One gear, two places: it must serve as both middle stages of a toy's gearbox, each reducing 3:1. Module 0.5, 20 degrees.

It runs free on a fixed 2 mm steel pin between two bosses 9.0 mm apart. Heights are from the boss at the input end. In both places a pinion of 10 teeth, shifted +0.4, drives it at 10 mm centres, over the first 3.2 mm.

First place: it drives a 30-tooth gear, shifted −0.4, at 10 mm centres, from 3.05 to 5.55 mm. Second place: it drives an unshifted 30-tooth gear at 10.2 mm centres, from 3.85 to 8.85 mm. There the tooth force reaches 13 N when the output clutch slips.

Speeds are 1,100 and 370 rpm, in grease. Six a robot make 600,000 a year.

Making both stages from one moulding halves the tools, so the pinion is made long enough for either place. The gear is acetal, which is stiff, slides well on steel and needs no bushing.

The input wheel has 30 teeth and is 2.5 mm wide. It is shifted by −0.4 to match the driving pinion at 10 mm centres. The output pinion has 10 teeth, shifted +0.4, since an unshifted one would be undercut. It runs from the wheel to 8.85 mm from the boss, midway in the end play, and so spans both mating gears. The whole gear has 0.3 mm of end play.

The second place sets the strength. With 13 N at a tooth's tip, 0.98 mm above its weakest section, which lies in the root fillet and is 0.89 mm thick and 5 mm wide, bending is 6 × 13 × 0.98 / (5 × 0.89²) = 19 MPa, about 30% of acetal's strength.

The 2.15 mm bore leaves 1 mm of wall under the pinion's roots.

The part in CadQuery (millimetres):

```python
"""Compound gear. Z = 0 is the wheel's outer face; midway in its end play it lies 0.15 mm from the boss at the input end."""

import math
import cadquery as cq

LEAD_IN = 0.3  # at the mouth of every bore
MODULE, SHIFT, BACKLASH, ROOT_FILLET = 0.5, 0.4, 0.12, 0.12
PINION_TEETH = 10
WHEEL_TEETH = 30
GEAR_BORE = 2.15
GEAR_FACE = 2.5
GEAR_LENGTH = 8.7


def polar(radius, degrees):
    return radius * math.cos(math.radians(degrees)), radius * math.sin(math.radians(degrees))


def shaft_hole(diameter, start, end, lead=LEAD_IN):
    """A seat without draft, with a lead-in at both ends."""
    r = diameter / 2
    mouths = [((0, z - way * 0.1), (r + lead + 0.1, z - way * 0.1), (r, z + way * lead)) for z, way in ((start, 1), (end, -1))]
    return cq.Workplane("XZ").polyline([*mouths[0], *reversed(mouths[1])]).close().revolve(360, (0, 0), (0, 1))


def toothed(teeth, shift):
    """The outline of an involute gear of 20 degrees with rounded roots, with a tooth on its X axis."""
    pitch, pressure = MODULE * teeth / 2, math.radians(20)
    base, root, tip = pitch * math.cos(pressure), pitch + MODULE * (shift - 1.25), pitch + MODULE * (shift + (0.9 if shift > 0 else 1))

    def half(radius):
        angle = math.acos(min(base / radius, 1))
        thick = MODULE * (math.pi / 2 + 2 * shift * math.tan(pressure)) - BACKLASH / 2
        return math.degrees(thick / (2 * pitch) + math.tan(pressure) - pressure - math.tan(angle) + angle)

    start, flare = max(base, root + 2 * ROOT_FILLET), math.degrees(ROOT_FILLET / root)
    foot = half(start) + flare
    middle, fillet = (start + tip) / 2, (root + start) / 2
    outline = cq.Workplane("XY").moveTo(*polar(root, -foot))
    for turn in (360 * k / teeth for k in range(teeth)):
        outline = (
            outline
            .threePointArc(polar(fillet, turn - half(start) - flare / 4), polar(start, turn - half(start)))
            .threePointArc(polar(middle, turn - half(middle)), polar(tip, turn - half(tip)))
            .lineTo(*polar(tip, turn + half(tip)))
            .threePointArc(polar(middle, turn + half(middle)), polar(start, turn + half(start)))
            .threePointArc(polar(fillet, turn + half(start) + flare / 4), polar(root, turn + foot))
            .lineTo(*polar(root, turn + 360 / teeth - foot))
        )
    return outline.close()


result = (
    toothed(WHEEL_TEETH, -SHIFT).extrude(GEAR_FACE)
    .union(toothed(PINION_TEETH, SHIFT).extrude(GEAR_LENGTH))
    .cut(shaft_hole(GEAR_BORE, 0, GEAR_LENGTH))
)
```
